Please design the skin round the bow of an underwater vehicle, between its dome and its hull. y runs aft from the front of the dome's band; angles are from the top, to both sides.

- The band, 494 mm across, ends at y 38. Behind it a ring of 488 mm reaches y 51, tapped M4 at 5, 130 and 175 degrees, y 45.
- Two upright thruster tunnels, bore 150 mm, stand 140 mm either side of the axis at y 228 and open through the skin at top and bottom.
- M4 inserts at y 275, 95 and 173 degrees, sit in the tunnels' backs. Four more sit in a tongue under the skin at the top: y 130 and 190 at 0 degrees, y 270 at 3 degrees each side.
- A brow of 247.3 mm inner radius lies over the top. The skin may reach y 286.

The bow floods and must drain on the crane. Sea water, knocks; 12 a year.

The skin is a cylinder that loses much of its rear half to the tunnels. Rolled 5052-H32 sheet of 3 mm fits between ring and brow, lies flush with the band, and resists sea water. All openings are laser-cut in the flat, before rolling, so it needs no forming tool. The waste of the four notches stays in on small tabs until the sheet is round. Without it the edges beside the notches would stay flat, and a flat of 30 mm stands 1.8 mm off the circle, where the brow leaves 0.3 mm. After rolling, the tabs are cut and filed smooth. The sheet is then brushed and painted.

It runs from y 38.5 to 285, with a 1 mm butt gap at the keel, where the screws at 173 and 175 degrees hold both edges. Four notches open the tunnels. They start at y 151, just ahead of the bores, and run out through the rear edge, with large curved front corners. The upper pair spans 15 to 61 degrees, the full width of a bore. The lower pair spans 126 to 165 degrees and leaves a sliver of each bore covered outboard.

One 10 mm hole near the top lets air out, and two of 20 mm beside the keel drain the bow.

The model, in CadQuery:

```python
"""Collar. Rolled sheet with its seam at the keel; four notches open the ducts."""

from math import cos, degrees, radians, sin
import cadquery as cq

SIDES = (-1, 1)  # starboard, port
CLEAR = {3: 3.4, 4: 4.5, 5: 5.5, 6: 6.6, 8: 9, 10: 11, 16: 17}
COLLAR_R, COLLAR_WALL, COLLAR_FRONT, COLLAR_REAR = 247, 3, 38.5, 285
COLLAR_IN = COLLAR_R - COLLAR_WALL
COLLAR_SCREW_Y, COLLAR_SCREWS, COLLAR_SEAM = 45, (5, 130, 175), 1  # on each side
COLLAR_VENTS = [(4, 80, 10), (173, 80, 20), (187, 80, 20)]  # degrees from the top, y and diameter: the bow floods and drains here
DUCT_Y = 228
DUCT_BORE = 150
DUCT_SCREW_Y = 275
DUCT_SCREWS = (95, 173)
TONGUE_SCREWS = [(-3, 270), (3, 270), (0, 190), (0, 130)]
NOTCH_ANGLES, NOTCH_CORNER = [(15, 61), (126, 165)], 70  # where the ducts pass the collar


def on_hull(r, angle, y):
    """A point at an angle from the top toward port, and its way out."""
    s, c = sin(radians(angle)), cos(radians(angle))
    return cq.Vector(r * s, y, r * c), cq.Vector(s, 0, c)


def drill(angle, y, d):
    """A cutter for a round hole through the collar's wall."""
    at, out = on_hull(COLLAR_R + 1, angle, y)
    return cq.Solid.makeCylinder(d / 2, COLLAR_WALL + 2, at, out * -1)


COLLAR_MID = COLLAR_R - COLLAR_WALL / 2
RING_SCREWS, REAR_SCREWS = ([(s * a, y) for s in SIDES for a in angles] for angles, y in ((COLLAR_SCREWS, COLLAR_SCREW_Y), (DUCT_SCREWS, DUCT_SCREW_Y)))
COLLAR_HOLES = [(a, y, CLEAR[4]) for a, y in RING_SCREWS + REAR_SCREWS + TONGUE_SCREWS] + COLLAR_VENTS
COLLAR_NOTCHES = [sorted((s * a, s * b)) for s in SIDES for a, b in NOTCH_ANGLES]
NOTCH_FRONT = DUCT_Y - DUCT_BORE / 2 - 2

profile = (
    cq.Sketch()
    .circle(COLLAR_R)
    .circle(COLLAR_IN, mode="s")
    .push([(0, -COLLAR_R)])
    .rect(COLLAR_SEAM, 20, mode="s")
    .reset()
    .clean()
)
collar = (
    cq.Workplane("XZ", origin=(0, COLLAR_REAR, 0))
    .placeSketch(profile)
    .extrude(COLLAR_REAR - COLLAR_FRONT)
)

for first, last in COLLAR_NOTCHES:
    corner, steps = degrees(NOTCH_CORNER / COLLAR_MID), [radians(15 * k) for k in range(7)]
    left = [(first + corner * (1 - cos(t)), NOTCH_FRONT + NOTCH_CORNER * (1 - sin(t))) for t in steps]
    right = [(last - corner * (1 - cos(t)), y) for t, (_, y) in zip(steps, left)][::-1]
    runs = [[(first, COLLAR_REAR + 5), left[0]], left, [left[-1], ((first + last) / 2, NOTCH_FRONT), right[0]], right, [right[-1], (last, COLLAR_REAR + 5)],
            [(last, COLLAR_REAR + 5), ((first + last) / 2, COLLAR_REAR + 5), (first, COLLAR_REAR + 5)]]
    curve = {2: cq.Edge.makeLine, 3: cq.Edge.makeThreePointArc, 7: lambda *p: cq.Edge.makeSpline(list(p))}
    inner, outer = ([curve[len(run)](*[on_hull(r, a, y)[0] for a, y in run]) for run in runs] for r in (COLLAR_IN - 10, COLLAR_R + 10))
    walls = [cq.Face.makeRuledSurface(a, b) for a, b in zip(inner, outer)]
    pieces = collar.val().split(*walls).Solids()
    collar = cq.Workplane(obj=max(pieces, key=lambda piece: piece.Volume()))

collar = collar.cut(cq.Compound.makeCompound([drill(a, y, d) for a, y, d in COLLAR_HOLES]))

result = collar
```
